This part closes the front of a 75 mm plastic sounder tube on a sea buoy and clamps a loudspeaker against a rubber gasket, so that no water gets past the speaker's rim. The tube's front end is the datum: it carries a 70 x 1.5 mm outside thread, with a 75 mm shoulder 12 mm behind; in front of it lie a gasket that seals at 2.4 mm, the speaker's 66 mm rim, 2 mm thick, and a 1 mm grille of the same diameter. It must come off by hand for service, leave the sound path open and stand sun and spray; 144 are needed a year.

The gasket seals at one thickness, so tightening must end on a hard stop and not on feel. The bezel screws down until its rear edge meets the tube's shoulder. Its lip is then 5.4 mm in front of the tube's end, exactly gasket, rim and grille. The thread's inner step stays 0.5 mm clear of the tube, so it cannot stop the bezel first. The thread's own end could: with only that 0.5 mm for the lathe tool to run out in, a third of a pitch, the last turn would stay shallow and might bind on the tube before the gasket is down to 2.4 mm. So the bezel has a relief 3 mm wide and 70.5 mm in diameter, bored directly behind the step; that leaves 2.25 mm of wall there and four turns of thread engaged.

PVC suits sun and salt. Each bezel is bored and threaded on the lathe, parted off, then faced and rounded; a mould would not pay at 144 a year.

A 66.4 mm seat centres speaker and grille. The front opening is 63 mm, so the 1.8 mm lip holds 1.5 mm of the rim all round and leaves the rest open for sound. The outside stays at 75 mm, flush with the tube, with 2.5 mm of wall over the thread and a 1.5 mm radius at the front edge.

The part in CadQuery (millimetres):

```python
"""Bezel of the sounder tube. z runs forward along the tube's axis; the tube's front end, the datum, lies at z = TUBE_END = 60.8."""

import cadquery as cq

CHAMFER = 0.5
POD_D = 75
POD_FRONT = 68
BEZEL_THREAD_D, BEZEL_THREAD_L = 70, 12
BEZEL_RELIEF_D, BEZEL_RELIEF_W = 70.5, 3  # the thread tool runs out here
BEZEL_OPENING, BEZEL_LIP, BEZEL_SEAT_D, BEZEL_EDGE_R = 63, 1.8, 66.4, 1.5
SPEAKER_RIM = 2
GASKET_GAP = 2.4
GRILLE_T = 1
TUBE_END = POD_FRONT - BEZEL_LIP - GRILLE_T - SPEAKER_RIM - GASKET_GAP
BEZEL_Z = TUBE_END - BEZEL_THREAD_L

lip, step = POD_FRONT - BEZEL_LIP, TUBE_END + CHAMFER
bezel = (
    cq.Workplane("XZ")
    .moveTo(BEZEL_THREAD_D / 2, BEZEL_Z)
    .lineTo(POD_D / 2, BEZEL_Z)
    .lineTo(POD_D / 2, POD_FRONT - BEZEL_EDGE_R)
    .tangentArcPoint((POD_D / 2 - BEZEL_EDGE_R, POD_FRONT), relative=False)
    .lineTo(BEZEL_OPENING / 2, POD_FRONT)
    .lineTo(BEZEL_OPENING / 2, lip)
    .lineTo(BEZEL_SEAT_D / 2, lip)
    .lineTo(BEZEL_SEAT_D / 2, step)
    .lineTo(BEZEL_RELIEF_D / 2, step)
    .lineTo(BEZEL_RELIEF_D / 2, step - BEZEL_RELIEF_W)
    .lineTo(BEZEL_THREAD_D / 2, step - BEZEL_RELIEF_W)
    .close()
    .revolve(360, (0, 0, 0), (0, 1, 0))
)

result = bezel
```
